The toggle of a switch works between two steel plates, each 2.5 mm thick. Four of these parts hold the plates 24 mm apart.
- Holes in the plates: 5.5 mm
- The cage is put together on the bench and must not come apart before it is mounted
- An M3 screw then runs through plates and part, from the front, into a threaded insert
- The rear plate must lie flat on an 8 mm boss around that insert
- Sideways load on the front plate: 1,120 N at worst, a quarter on each part, 280 N
- Room: 13 mm in diameter, the width of the plates' ears
- Indoors, -5 to +40 °C
- 80,000 a year

Spacer, rivet and screw sleeve are combined here. The body is 8 mm in diameter and 24 mm long, and its shoulders set the distance between the plates. At each end a knurled spigot, 0.08 mm larger than the plate's hole, is pressed in, so the cage holds together without its screws. The spigots are 2.3 mm long in 2.5 mm plates. At the rear this lets the plate, not the spigot, rest on the boss. At the front the screw's head, 5.5 mm like the hole, would sink in and land on the spigot, and only the knurl would hold the front plate. So each screw has a washer under its head, 9 mm in diameter and 0.8 mm thick, which clamps that plate too. With it, a 35 mm screw still reaches 35 - 29 - 0.8 = 5.2 mm into the insert.

Held at the rear only, the body bends with 280 x 24 / 49 = 137 N/mm². At 6 mm in diameter it would be about 350.

The neck of the rear spigot is weaker. Below a screw pull of 280 x 24 / 4 = 1,680 N the part tips on the edge of its shoulder, and an M3 insert can't be counted on for that much. Bent alone, the 5.5 mm neck with its bore sees 280 x 24 / 14.2 = 473 N/mm², while plain low-carbon steel yields at some 300 to 400 even after heading. So the part is made of a boron steel for cold heading, such as 23MnB4, quenched and tempered to a yield of at least 640 N/mm².

The 3.3 mm bore clears the M3 screw and leaves 1.1 mm of wall in the spigots.

Shoulders and spigots suit cold heading at this number, and the boron steel flows well before it is hardened. The bore is nearly nine diameters long, too slender for a heading punch, so it is drilled afterwards, ahead of the hardening. Zinc plating keeps rust off.

CAD program (OpenSCAD, mm):

```openscad
// Pillar. Boron steel 23MnB4, quenched and tempered.

$fn = 96;

PLAY = 0.2;
FLANGE_T = 2.5;
PILLAR_D = 8;
PILLAR_H = 24;
PILLAR_BORE = 3.3;
SPIGOT_D = 5.5;
KNURL = 0.08;

LEAD = 0.4;  // at both ends
eps = 0.01;

// knurled spigots are pressed into the flanges; a 9 x 0.8 washer under the screw's head clamps the front one
spigot_r = (SPIGOT_D + KNURL) / 2;
spigot_h = FLANGE_T - PLAY;

PILLAR_PROFILE = [
    [0, -spigot_h],
    [spigot_r - LEAD, -spigot_h],
    [spigot_r, -spigot_h + LEAD],
    [spigot_r, 0],
    [PILLAR_D / 2, 0],
    [PILLAR_D / 2, PILLAR_H],
    [spigot_r, PILLAR_H],
    [spigot_r, PILLAR_H + spigot_h - LEAD],
    [spigot_r - LEAD, PILLAR_H + spigot_h],
    [0, PILLAR_H + spigot_h]
];

module pillar() {
    difference() {
        rotate_extrude() polygon(PILLAR_PROFILE);
        translate([0, 0, -spigot_h - eps])
            cylinder(d = PILLAR_BORE, h = PILLAR_H + 2 * spigot_h + 2 * eps);
    }
}

pillar();
```
